- Turns a stepwise feed motion through 90 degrees, 1:1, at four shaft crossings in a sewing machine. Both gears of every pair are this piece: 8 a machine, 16,000 a year.
- Datum: the point where the two axes cross.
- Shafts are 8 mm. Some end 7.5 to 8.4 mm from the crossing; at two crossings one shaft runs straight on through it.
- At five of the eight places a bearing bush begins 20.1 mm from the crossing, and the gear's back runs against it.
- Each shaft has a flat, 0.5 mm deep and 6 mm long, centred 16 mm from the crossing.
- Torque from the work 0.2 N m, up to 2,500 steps a minute of 7 to 44 degrees each, always the same way.
- Greased by hand about once a year.

Sixteen thousand equal gears a year justify a mould that forms the teeth, so I choose metal injection moulding in case-hardening steel. Only the bore is ground and the screw's hole tapped.

Sixteen teeth of module 1.25 give a 20 mm pitch circle. The tooth force is 0.2 N m / 8.4 mm = 24 N on a face 4.5 mm wide, so strength does not set the size. The bore and its screw do: the hub is 16 mm thick, which leaves 4 mm of wall for an M4 screw over the flat.

The teeth end 6.2 mm from the crossing, so a shaft of 4 mm radius passes with 2.2 mm to spare. The back lies 20 mm from the crossing, 0.1 mm off the bush where there is one, and the bush takes the thrust. The hub tapers slightly to leave the mould.

CAD program (CadQuery, mm):

```python
"""Mitre gear."""

import math
import cadquery as cq

SMALL_D = 8
MITRE = (1.25, 16, 16, 4.5, 0)
MITRE_BACK = 20
MITRE_SCREW = (4, 16, 0)


def side_hole(d, z, turn, reach=45):
    """A radial hole from the z axis outward, for a set screw."""
    hole = cq.Workplane("YZ").center(0, z).circle(d / 2).extrude(reach)
    return hole.rotate((0, 0, 0), (0, 0, 1), turn)


def bevel_gear(module, teeth, mate, face, shift, bore_d, back):
    """Straight bevel teeth, 20 degrees, apex at the origin, hub toward +z, a gap on +x. back: the hub's outline."""
    cone, distance = math.atan2(teeth, mate), module * math.hypot(teeth, mate) / 2
    toe, tip, root = 1 - face / distance, module * (1 + shift), -module * (1.25 - shift)
    virtual, pressure = module * teeth / 2 / math.cos(cone), math.radians(20)

    def heel(height, size=1):
        return (
            size * (distance * math.sin(cone) + height * math.cos(cone)),
            size * (distance * math.cos(cone) - height * math.sin(cone)),
        )

    def flank(height, side, size):
        roll = math.acos(min(1, virtual * math.cos(pressure) / (virtual + height)))
        gap = module * (math.pi / 2 - 2 * shift * math.tan(pressure) + 0.05)  # with backlash
        half = gap / 2 / virtual + math.tan(roll) - roll - math.tan(pressure) + pressure
        return (
            size * ((virtual + height) * math.cos(half) - virtual),
            size * side * (virtual + height) * math.sin(half),
        )

    # square to the pitch cone: x is the tooth height, y runs across the gap
    across_cone = cq.Plane(
        origin=(0, 0, 0),
        xDir=(math.cos(cone), 0, -math.sin(cone)),
        normal=(math.sin(cone), 0, math.cos(cone)),
    )

    def gap_section(size):
        heights = (root, (root + tip) / 2 + 0.2, tip + 0.4)
        left, right = ([flank(h, side, size) for h in heights] for side in (1, -1))
        return (
            cq.Workplane(across_cone)
            .workplane(offset=distance * size)
            .moveTo(*left[0])
            .threePointArc(left[1], left[2])
            .lineTo(*right[2])
            .threePointArc(right[1], right[0])
            .close()
            .val()
        )

    rim = [heel(root - 0.3, toe), heel(tip, toe), heel(tip), heel(root - 0.3)]
    profile = [(bore_d / 2, rim[0][1]), *rim, (back[0][0], rim[3][1]), *back, (bore_d / 2, back[-1][1])]
    blank = cq.Workplane("XZ").polyline(profile).close().revolve(360, (0, 0, 0), (0, 1, 0))

    gap = cq.Solid.makeLoft([gap_section(toe - 0.03), gap_section(1.01)], True)
    gaps = cq.Workplane("XY").polarArray(0, 0, 360, teeth).eachpoint(lambda loc: gap.moved(loc))
    return blank.cut(gaps)


gear = bevel_gear(*MITRE, SMALL_D, [(8.2, 12), (8.1, MITRE_BACK)])
result = gear.cut(side_hole(*MITRE_SCREW))
```
